Both ends of a small linear actuator, which tilts a drone's spray boom, need a forked seat on one M6 screw: at the boom on a flat bar 12 mm wide, at the frame on a flat saddle of 28 x 24 mm. The actuator's eyes are 23.4 mm wide and 16 mm across with a 6.2 mm bore for an M6 cross bolt, its wider body starts 20 mm from the eye's centre, and the eye's centre must stand 21 mm off the seat. It pushes or pulls with 700 N at most, swings between 12 and 36 degrees from the seat at the boom and stays nearly upright at the frame; it works in spray, and 600 seats are needed a year.

A short piece of U profile does the job at both ends, so I saw 24 mm lengths from a 30 x 30 x 3 section in 6061-T6, drill them and anodise them. Bent sheet would keep the same gap with an ordinary inside radius of 3, which ends 7 below the eye, but it takes two bends that the profile saves.

The gap is 24, which leaves 0.3 on each side of the eye. At 700 N each cheek carries 350 N on 3 x 6 mm, about 19 MPa, so 3 mm is ample for the cheeks. The floor works harder. At 12 degrees the boom's seat takes 685 N lengthwise, 21 above the bar, or 14.4 N m. That tips it over the bar's edge, 6 from the screw, and pulls the screw with about 2.5 kN, which a tightened M6 holds. Each half of the floor passes 7.2 N m from its cheek to the screw; this twists a section of 24 x 3 mm to about 107 MPa, and 6061-T6 yields in shear at about 140. So the floor holds 700 N, but with a margin of only 1.3.

The cross hole is 21 above the seat and 9 below the cheeks' tops. The seat screw's head stands on the 3 mm floor and ends at 9, and the eye comes no lower than 13, so they clear by 4. The cheeks' upper corners lie 15 from the bolt's centre. The actuator's body starts at 20, so it swings down to 12 degrees without touching them.

The model, in build123d:

```python
"""Strut clevis."""

from functools import cache
from build123d import *

Y = Vector(0, 1, 0)
Z = Vector(0, 0, 1)
CLEAR = {3: 3.4, 4: 4.5, 5: 5.5, 6: 6.6, 8: 9}
TAP_DRILL = {3: 2.5, 4: 3.3, 5: 4.2, 6: 5, 8: 6.8, 12: 10.5, 13.157: 11.8}
CLEVIS_W, CLEVIS_WALL, CLEVIS_L, CLEVIS_PIN_Z = 30, 3, 24, 21
LOW = (Align.CENTER, Align.CENTER, Align.MIN)


def facing(at, way, x=None):
    """A place at a point, with its z along a direction."""
    return Plane(origin=at, x_dir=x, z_dir=way).location


def outline(corners, at=Plane.XY):
    """A face through corners (x, y) or (x, y, radius)."""
    with BuildSketch(at, mode=Mode.PRIVATE) as face:
        Polygon(*[c[:2] for c in corners], align=None)
        for x, y, radius in [c for c in corners if len(c) > 2]:
            fillet(face.vertices().sort_by_distance((x, y, 0))[0], radius)
    return face.sketch


def rod(at, way, d, length, mode=Mode.ADD):
    with Locations(facing(at, way)):
        Cylinder(d / 2, length, align=LOW, mode=mode)


def drill(holes):
    """Holes (mouth, direction, diameter, depth); a tapped one ends with the length of its thread."""
    for at, way, d, depth, *thread in holes:
        rod(at, way, TAP_DRILL[d] if thread else d, depth, Mode.SUBTRACT)
        if thread:
            rod(at, way, d, thread[0], Mode.SUBTRACT)


CLEVIS_HOLES = [((0, 0, 0), Z, CLEAR[6], 7), ((0, -CLEVIS_W / 2, CLEVIS_PIN_Z), Y, 6.2, CLEVIS_W + 3)]


def clevis_section():
    w, t = CLEVIS_W / 2, CLEVIS_WALL
    return outline([(-w, 0), (w, 0), (w, CLEVIS_W), (w - t, CLEVIS_W), (w - t, t), (t - w, t), (t - w, CLEVIS_W), (-w, CLEVIS_W)], Plane.YZ)


@cache
def make_strut_clevis():
    with BuildPart() as clevis:
        extrude(clevis_section(), amount=CLEVIS_L / 2, both=True)
        drill(CLEVIS_HOLES)
    return clevis.part


result = make_strut_clevis()
```
